This cover closes the back of a mobile robot and carries its controls and charging contacts. Datum: x from the middle, to the right; z from the floor.
- Body 600 mm wide; the side covers end 108.5 mm ahead of the rear face. Corner radius 90 mm.
- It reaches from z = 71 to a 6 mm aluminium rim at z = 335.
- Two M4 threads in the frame, x = ±90, z = 85.
- Three 22 mm panel switches: x = 144, z = 279, 232 and 185.
- Camera: 14 mm lens at x = 0, z = 301; M3 screws 21 mm to either side.
- Contact block, middle at z = 152: M5 threads on 126 × 84 mm; its nuts and terminals fill 90 × 64 mm.
- Two oval sensor windows, 49.4 × 24.4 mm, at x = ±153, z = 150.
- Docking pushes on the block with up to 100 N.
- Indoors; 200 a year.

One strip of 2 mm aluminium 5052 wraps the whole back. All openings are laser cut while it is flat, then the two 90 mm corners are rolled. At 200 a year that needs no tool, and the rolled corners and the rim welded along the top stiffen the thin sheet.

The openings follow what they hold: 22.3 mm for the switches, 14.5 mm for the lens, and 50 × 25 mm ovals that leave the windows 0.3 mm all round. Behind the contact block a 104 × 76 mm opening clears nuts and terminals, and leaves sheet round the four M5 screws, so the docking push goes into the cover at the block's edge. The holes for the frame's M4 screws are 5.5 mm, which takes up the weldment's errors. Open edges are broken on the router.

The model, in FreeCAD:

```python
"""Rear cover."""

import math
import FreeCAD as App
import Part
from FreeCAD import Vector

HALF = 300
REAR = -415
SEAM = -307
SKIRT, SHELL_TOP, SKIN, GAP = 71, 341, 2, 1
CORNER_R = 90
RIM_T = 6
COVER_SCREW_Z = 85
END_SCREW_X = 90
COVER_HOLE = 5.5
BLOCK_Z = 152
BLOCK_SCREWS = (126, 84)
BLOCK_WINDOW = (104, 76)
OVAL, OVAL_X, OVAL_Z = (50, 25), 153, 150
BUTTON_X, STOP_Z, BUTTON_PITCH, PANEL_HOLE = 144, 279, 47, 22.3  # IEC 60947-5-1 panel hole
CAMERA_Z, LENS_D, CAMERA_SCREW_X = 301, 14, 21
CLEAR = {3: 3.4, 4: 4.5, 5: 5.5, 6: 6.6, 8: 9}


def corners_of(w, h, x=0, y=0):
    return [(x + a * w / 2, y + b * h / 2) for a in (-1, 1) for b in (-1, 1)]


def line(a, b):
    return Part.LineSegment(a, b).toShape()


def holes(points, d, depth):
    """Drills through the rear face, at points (x, z)."""
    return [Part.makeCylinder(d / 2, depth, Vector(x, REAR, z), Vector(0, 1, 0)) for x, z in points]


def slot(x, z, w, h):
    """A cutter for a horizontal slot of overall size w by h in the rear face."""
    r = h / 2
    a = w / 2 - r
    wire = Part.Wire([
        line(Vector(x - a, REAR, z - r), Vector(x + a, REAR, z - r)),
        Part.Arc(Vector(x + a, REAR, z - r), Vector(x + a + r, REAR, z), Vector(x + a, REAR, z + r)).toShape(),
        line(Vector(x + a, REAR, z + r), Vector(x - a, REAR, z + r)),
        Part.Arc(Vector(x - a, REAR, z + r), Vector(x - a - r, REAR, z), Vector(x - a, REAR, z - r)).toShape(),
    ])
    return Part.Face(wire).extrude(Vector(0, SKIN, 0))


def window(x, z, w, h, r):
    """A cutter for a rounded rectangular window in the rear face."""
    box = Part.makeBox(w, SKIN, h, Vector(x - w / 2, REAR, z - h / 2))
    corners = [e for e in box.Edges if e.BoundBox.YLength > SKIN / 2]
    return box.makeFillet(r, corners)


REAR_SCREWS = [(s * END_SCREW_X, COVER_SCREW_Z) for s in (1, -1)]


def rear_path(inset=0):
    """The edges of the cover's path, from its left end to its right end."""
    x, y, end = HALF - inset, REAR + inset, SEAM - GAP / 2
    cx, cy = HALF - CORNER_R, REAR + CORNER_R
    m = (CORNER_R - inset) * math.sqrt(0.5)
    return [
        line(Vector(-x, end, SKIRT), Vector(-x, cy, SKIRT)),
        Part.Arc(Vector(-x, cy, SKIRT), Vector(-cx - m, cy - m, SKIRT), Vector(-cx, y, SKIRT)).toShape(),
        line(Vector(-cx, y, SKIRT), Vector(cx, y, SKIRT)),
        Part.Arc(Vector(cx, y, SKIRT), Vector(cx + m, cy - m, SKIRT), Vector(x, cy, SKIRT)).toShape(),
        line(Vector(x, cy, SKIRT), Vector(x, end, SKIRT)),
    ]


BUTTONS = [(BUTTON_X, STOP_Z - k * BUTTON_PITCH) for k in range(3)]
OVALS = [(s * OVAL_X, OVAL_Z) for s in (1, -1)]
CAMERA_SCREWS = [(s * CAMERA_SCREW_X, 0) for s in (1, -1)]


def make_rear_cover():
    end = SEAM - GAP / 2
    right, left = [line(Vector(s * HALF, end, SKIRT), Vector(s * (HALF - SKIN), end, SKIRT)) for s in (1, -1)]
    section = Part.Wire([*rear_path(), right, *reversed(rear_path(SKIN)), left])
    cover = Part.Face(section).extrude(Vector(0, 0, SHELL_TOP - RIM_T - SKIRT))

    cuts = [slot(x, z, *OVAL) for x, z in OVALS]
    cuts.append(window(0, BLOCK_Z, *BLOCK_WINDOW, 8))
    cuts += holes(BUTTONS, PANEL_HOLE, SKIN)
    cuts += holes([(0, CAMERA_Z)], LENS_D + 0.5, SKIN)
    cuts += holes([(x, CAMERA_Z) for x, _ in CAMERA_SCREWS], CLEAR[3], SKIN)
    cuts += holes(corners_of(*BLOCK_SCREWS, 0, BLOCK_Z), CLEAR[5], SKIN)
    cuts += holes(REAR_SCREWS, COVER_HOLE, SKIN)
    return cover.cut(cuts)


result = make_rear_cover()
Part.show(result)
```
